- Turns a shaft's rotation into the stroke of a toy mouse, 34 mm long. One arm sits at each end of the shaft, facing opposite ways; 200,000 a year.
- Datum: shaft axis, and the link's middle plane (z = 0, shaft side negative).
- Link: 2.5 thick, bore 5.2, turns 17 from the axis with 0.3 end play. It sweeps across the shaft's end. A 2 x 6 thread-forming screw with a 7 mm washer retains it.
- Shaft: 4 mm square, corners 0.3, ending at z = -4.9 with an M2 thread; screw head 4 across, 1.6 high.
- Spacer sleeve on the shaft: 8.4 across, ends at z = -10.4, with a notch 2.4 wide and 1.4 deep in line with a flat of the square. It slides on in any of the square's four positions. Seen from either end of the shaft, the far sleeve's notch must stand 90° counterclockwise from the near one.
- The link's pivot stands 23.5° from the notch, counterclockwise when seen from the link. It must be impossible to fit the arm in another of the square's four positions.
- The arm passes through a slot from z = -5.5 to 5.5 that begins 6.7 from the axis.
- Torque up to 0.12 N m, either way.

Because the two arms face opposite ways, a square turned by 23.5° lets one shape serve both ends. That needs one mould, in acetal, and the link's pivot is moulded on without a bush.

The web is 10 mm wide and 3.3 mm thick. It ends at z = -4.7, 0.8 mm inside the slot. At 0.12 N m its section beside the hub sees at most 120 N mm / 55 mm³ = 2.2 MPa from the torque. Near dead centre the link also pulls along the arm, 3.05 mm off the web's middle: 50 N there adds 50 × 3.05 / 18.2 + 50 / 33 = 9.9 MPa. Acetal yields at about 65 MPa.

The link sweeps over the shaft's end, so the M2 head is sunk in a well 2 mm deep. A 1.5 mm floor under it bears on the shaft.

The pivot is a 5 mm boss, 2.8 mm high. The washer bottoms on it, which leaves the link its 0.3 mm of play however hard the screw is driven.

A 9 mm hub lengthens the grip on the square to 5.5 mm. On its end a dog, 2 mm wide and 1.2 mm high, enters the sleeve's notch in one position only. That ties the arm to the sleeve, not to the shaft: the sleeve itself fits the square in four positions, and with the dog alone it could take the arm with it into three wrong ones. So the arm's bore has a flat across one corner, 2.2 mm from the axis and 21.5° counterclockwise from the pivot when seen from the link. The shaft's designer is asked to bevel one corner of the shaft by 1 mm × 45° along its whole length, which brings that corner down to 2.12 mm; without the bevel the arm doesn't go on at all. A full corner of the shaft reaches 2.7 mm and is stopped at the hub's mouth, 5.5 mm short of the floor. An M2 × 6 screw reaches only 4.5 mm past the floor, so it can't draw a wrong arm on. The same bevel serves both ends.

CAD program (CadQuery, mm):

```python
"""Crank arm. z = 0 is its outer face, at z = -1.4 from the link's middle plane; the link's pivot lies on +x. The square is turned by 23.5 degrees, so that two like arms serve both ends."""

from math import radians, tan
import cadquery as cq

HALF = 23.5  # from the sleeve's notch to the link's pivot
DRAFT = 0.5
GAP = 0.1
AXLE_SCREW = (2, 6, 4, 1.6)
WASHER_PILOT = 1.6
M2_CLEAR = 2.3
THROW = 17
LINK_T = 2.5
END_PLAY = 0.3
ARM_W, ARM_T, ARM_HUB, CRANK_PIN_D = 10, 3.3, 9, 5
ARM_WELL, ARM_FLOOR = 2, 1.5  # the axle's screw lies sunk, so that the link passes over it
AXLE_R = 0.3
AXLE_SLIP = 4.1
CORNER_FLAT = 2.2  # from the axis to the flat across one corner of the bore; the shaft's corner there needs a bevel of 1 x 45 degrees
SLEEVE_D = 8.4
DOG_W, DOG_H = 2, 1.2  # on the arm's hub; it fits the sleeve's notch in one position only


def lean(height):
    """What the draft takes from a side over that height."""
    return abs(height) * tan(radians(DRAFT))


def square_bore(land, end, turn=0):
    """A slip fit on the axle, with round corners: parallel over the land (from, to), drafted from there down to the end."""
    def ring(z, grow):
        side = AXLE_SLIP + 2 * grow
        square = cq.Sketch().rect(side, side).vertices().fillet(AXLE_R + GAP + grow).reset()
        return square.moved(cq.Location((0, 0, z)))

    grow = lean(end - land[0])
    rows = [(end, grow + 0.3), (end + 0.3, grow), (land[0], 0), (land[1], 0)]
    bore = cq.Workplane("XY").placeSketch(*[ring(*row) for row in rows]).loft(ruled=True)
    return bore.rotate((0, 0, 0), (0, 0, 1), turn)


floor = -ARM_WELL - ARM_FLOOR

hub = (
    cq.Workplane("XY", origin=(0, 0, -ARM_T))
    .circle((SLEEVE_D + 0.6) / 2 + lean(ARM_HUB - ARM_T))
    .extrude(-(ARM_HUB - ARM_T), taper=DRAFT)
)
dog = (
    cq.Workplane("XY")
    .box(DOG_H, DOG_W, DOG_H, centered=(True, True, False))
    .translate(((SLEEVE_D - DOG_H) / 2, 0, -ARM_HUB - DOG_H))
    .rotate((0, 0, 0), (0, 0, 1), -HALF)
)

# the square, less the corner that lets the arm on in one position only
corner = (
    cq.Workplane("XY")
    .box(AXLE_SLIP, AXLE_SLIP, 2 * ARM_HUB, centered=(False, True, True))
    .rotate((0, 0, 0), (0, 1, 0), -DRAFT)
    .translate((CORNER_FLAT, 0, floor))
    .rotate((0, 0, 0), (0, 0, 1), 45 - HALF)
)
bore = square_bore((floor - 3, floor), -ARM_HUB, -HALF).cut(corner)

arm = (
    cq.Workplane("XY")
    .center(THROW / 2, 0)
    .slot2D(THROW + ARM_W, ARM_W)
    .extrude(-ARM_T)
    .union(hub)
    .union(dog)
    .cut(bore)
)

# the axle's screw
arm = (
    arm.faces(">Z")
    .workplane(origin=(0, 0, 0))
    .cboreHole(M2_CLEAR, AXLE_SCREW[2] + 0.4, ARM_WELL, depth=-floor)
)

# the crank pin
arm = (
    arm.faces(">Z")
    .workplane(origin=(THROW, 0, 0))
    .circle(CRANK_PIN_D / 2)
    .extrude(LINK_T + END_PLAY)
    .faces(">Z")
    .edges()
    .chamfer(0.3)
    .faces(">Z")
    .workplane(origin=(THROW, 0, 0))
    .cskHole(WASHER_PILOT, WASHER_PILOT + 2 * 0.2, 90)
)

result = arm
```
